Housing for the left wheel's gears on a 3 kg floor robot; it is also the wheel's swinging arm. Datum: motor axis x = y = 0, motor face z = 0, wheel toward −z. With the arm up, x slopes 10.6° down.

- Motor: boss 6.4 mm across, 1.5 high; M3 threads at y = ±8.5.
- Gear pins, 2 mm, at x = 14 and 32. Gears fill z 2.2 to 12.4; the largest, 36.3 across, sits on the axle.
- Axle at x = 54.4. Its first bearing, 5 × 11 × 5, lies at z −3.6 to 1.4; a separate cover holds the second, 13 further out.
- Pivot pin, 4 mm, at (10.2, −24.6), held in two fixed cheeks whose faces lie at z −0.2 and 13.7. With the arm up, a fixed stop touches it at (−13.8, −2.6), z 0 to 4; from there it swings 31° down to another stop, 4 mm below the pivot.
- A spring hooked at (−1.7, 22.6) pulls 6 N toward the axle's end.
- A fixed optical drop switch has a 4 mm slot, z −0.7 to 3.3; with the arm up, its beam crosses at (−0.7, −26.1). The arm must block the beam there, and free it once the wheel is 23 mm down.
- The wheel turns round the bearing: stay within 15.5 mm diameter below z = −2.5.
- Load: 15 N at z = −10.5; 0.6 N m peak at the axle.
- Hair and dust must stay out.
- 60,000 a year.

The arm has to keep two pins, a bearing and a pivot parallel under an overhung wheel. One PC-ABS moulding, drawn along the gear axes, forms all their seats in the same pull.

It is a tub with 1.6 mm walls, 12.6 deep, with an outside radius of 14 at the motor, where it meets the upper stop, and 21 at the axle. That leaves about 1 mm round the largest gear. The bearing's housing, 14.6 across, stands 4.8 mm out toward the wheel, which brings the bearing's middle within 9.4 mm of the load. It still carries 15 × 22.4/13 = 26 N.

Its seat is 11.02 mm at the mouth and tapers, so it grips the ring most at its floor. The pin holes are 1.98 mm for a press fit. The pivot's sleeve is 13.5 long, to resist tilting, and its bore tapers from 4.4 to 4.1. A 2.5 mm web beside it forms the heel that meets the drop stop. The spring's eye is a 3 mm plate.

The part in CadQuery (millimetres):

```python
"""Left gearcase."""

import math
import cadquery as cq

DRAFT = 0.6
LEAN = math.tan(math.radians(DRAFT))
SMALL_BOSS = 4.8
SMALL_PILOT = 1.75
LEAD_IN = 0.3
WHEEL_D = 70
AXLE = (6, WHEEL_D / 2)
STAGES = ((0.5, 12, 44), (0.6, 12, 48), (0.8, 12, 44))
GEAR_U = [sum(m * (a + b) / 2 for m, a, b in STAGES[:k]) for k in range(4)]
ARM_SLOPE, ARM_DROP = 10.6, 31
MOTOR = (AXLE[0] - GEAR_U[3] * math.cos(math.radians(ARM_SLOPE)), AXLE[1] + GEAR_U[3] * math.sin(math.radians(ARM_SLOPE)))
PIVOT = (-42, 19)
SPRING_EYE = (-45, 67.5)
CASE_WALL = 1.6
CASE_DEPTH = 12.6
CASE_R = (14, 21)
CASE_SCREWS = ((-9.6, 0), (41, 21), (41, -21))
PIN_FOOT = 0.6
PIN_BOSS = 3.5
PIN_SEAT = 1.98
MOTOR_BOSS, MOTOR_PITCH, MOTOR_THREAD = 6.4, 17, 3                # the motor's front boss and two screws
MOTOR_PAD = 0.6                                                   # the motor's holes are cut from this far below the floor
BEARING_685 = (5, 11, 5)
SEAT_MOUTH = 0.02                                                 # a bearing's tapered seat is so much wider at its mouth: 70 N push it home, half of what its balls bear
BEARING_Z = (-3.6, 9.4)


def polar(r, angle, about=(0, 0)):
    return about[0] + r * math.cos(math.radians(angle)), about[1] + r * math.sin(math.radians(angle))


def link(a, ra, b, rb=None, z=0):
    """Two circles and the tangents between them."""
    rb = rb or ra
    way = math.degrees(math.atan2(b[1] - a[1], b[0] - a[0]))
    side = math.degrees(math.acos((ra - rb) / math.dist(a, b)))
    p, q, r, s = polar(ra, way + side, a), polar(ra, way - side, a), polar(rb, way - side, b), polar(rb, way + side, b)
    return (
        cq.Workplane("XY", origin=(0, 0, z))
        .moveTo(*p)
        .threePointArc(polar(-ra, way, a), q)
        .lineTo(*r)
        .threePointArc(polar(rb, way, b), s)
        .close()
    )


def discs(places, d, start, end, draft=0):
    """Round prisms from start to end, d across at their start."""
    return cq.Workplane("XY", origin=(0, 0, start)).pushPoints(places).circle(d / 2).extrude(end - start, taper=draft)


def bores(places, d, mouth, end, draft=0):
    """Holes with a lead-in at their mouth."""
    return discs(places, d, mouth, end, draft).union(discs(places, d + 2 * LEAD_IN, mouth, mouth - LEAD_IN - 0.1, 45))


def on_arm(y, z):
    """A point of the robot's y, z plane in the gearcase's own axes."""
    return polar(math.dist((y, z), MOTOR), math.degrees(math.atan2(z - MOTOR[1], y - MOTOR[0])) + ARM_SLOPE)


def case_outline(inset, z=0):
    return link((0, 0), CASE_R[0] - inset, (GEAR_U[3], 0), CASE_R[1] - inset, z)


def ribbed(plate, thickness, walls):
    """A plate with the drafted walls that stand on it, filleted round their foot."""
    slab = cq.Workplane("XY").rect(200, 200).extrude(thickness)
    ribs = cq.Workplane("XY", origin=(0, 0, thickness)).placeSketch(walls).extrude(CASE_DEPTH - 0.5 - thickness, taper=DRAFT)
    return (
        slab.union(ribs)
        .edges(cq.selectors.BoxSelector((-90, -90, thickness - 0.01), (90, 90, thickness + 0.01)))
        .fillet(CASE_WALL / 2)
        .intersect(plate.extrude(CASE_DEPTH))
    )


pivot, eye, axle = on_arm(*PIVOT), on_arm(*SPRING_EYE), (GEAR_U[3], 0)
heel = polar(4, ARM_DROP - 90, PIVOT)
web = [heel, polar(8.5, ARM_DROP, heel), (-27, 29), (-27, 36), (-51, 36), (-54, 19), (-54, 14.5), (-47, 14.5)]

# The pivot's sleeve and web, whose heel is the drop stop and whose tail breaks the drop switch's beam; the spring's eye
case_wall = cq.Sketch().face(case_outline(0.06).val())
web_walls = (
    cq.Sketch()
    .face(case_outline(0.06).val())
    .face(link(pivot, 0.9, on_arm(PIVOT[0], 34)).val())
    .push([pivot])
    .circle(7.8 / 2)
    .reset()
    .clean()
    .vertices(cq.selectors.BoxSelector((7, -22, -1), (11, -14, 1)))    # where the rib meets the case and the sleeve
    .fillet(CASE_WALL / 2)
    .reset()
)
web_plate = ribbed(cq.Workplane("XY").polyline([on_arm(*p) for p in web]).close(), 2.5, web_walls)
eye_plate = ribbed(link(eye, 3.5, (eye[0], 11), 4.5), 3, case_wall)
sleeve = discs([pivot], 7.9, 0, 13.5, DRAFT)

# The tub, with the bearing's boss under its floor
part = (
    case_outline(0)
    .extrude(CASE_DEPTH, taper=DRAFT)
    .union(discs([axle], 14.6, 0, BEARING_Z[0] - 1.2, DRAFT))
    .edges(cq.selectors.BoxSelector((axle[0] - 8, -8, -0.1), (axle[0] + 8, 8, 0.1), boundingbox=True))
    .fillet(CASE_WALL / 2)
    .union(web_plate)
    .union(eye_plate)
    .union(sleeve)
)

# Screw ears, each tied back to the gearcase's side
for u, v in CASE_SCREWS[1:]:
    part = part.union(link((u, v), SMALL_BOSS / 2 + 0.1, (u, v - math.copysign(2.5, v))).extrude(CASE_DEPTH, taper=DRAFT))

room = (
    case_outline(CASE_WALL, CASE_DEPTH)
    .extrude(CASE_WALL - CASE_DEPTH, taper=DRAFT)
    .faces("<Z")
    .edges()
    .fillet(CASE_WALL / 2)
)
part = part.cut(room)

# Screw boss, pin seats and motor holes. The motor is centred by its boss
u, v = CASE_SCREWS[0]
pins = [(u, 0) for u in GEAR_U[1:3]]
part = (
    part.union(link((u, v), SMALL_BOSS / 2, (u - 1.4, v), z=CASE_WALL).extrude(CASE_DEPTH - CASE_WALL, taper=DRAFT))
    .union(discs(pins, 4.6 + 2 * LEAN * (PIN_BOSS - CASE_WALL), CASE_WALL, PIN_BOSS, DRAFT))
    .cut(bores(pins, PIN_SEAT, PIN_BOSS, PIN_FOOT))
    # Cored holes for thread-forming screws, to size halfway along the screw's grip
    .cut(bores(CASE_SCREWS, SMALL_PILOT + 2 * LEAN * 1.5 * SMALL_PILOT, CASE_DEPTH, 1.2, DRAFT))
    .cut(discs([(0, 0)], MOTOR_BOSS + 0.1, -MOTOR_PAD, CASE_WALL))
    .cut(discs([(0, MOTOR_PITCH / 2), (0, -MOTOR_PITCH / 2)], MOTOR_THREAD + 0.3, -MOTOR_PAD, CASE_WALL))
)

# A tapered seat that grips the bearing's outer ring, most at its floor; the pivot's bore and the spring's hole
part = (
    part.cut(bores([axle], BEARING_685[1] + SEAT_MOUTH, CASE_WALL, BEARING_Z[0], DRAFT))
    .cut(discs([axle], 9.2, BEARING_Z[0], BEARING_Z[0] - 1.2))
    .cut(bores([pivot], 4.4, 13.5, 0, DRAFT))
    .cut(discs([eye], 3, 0, 3))
)

result = part
```
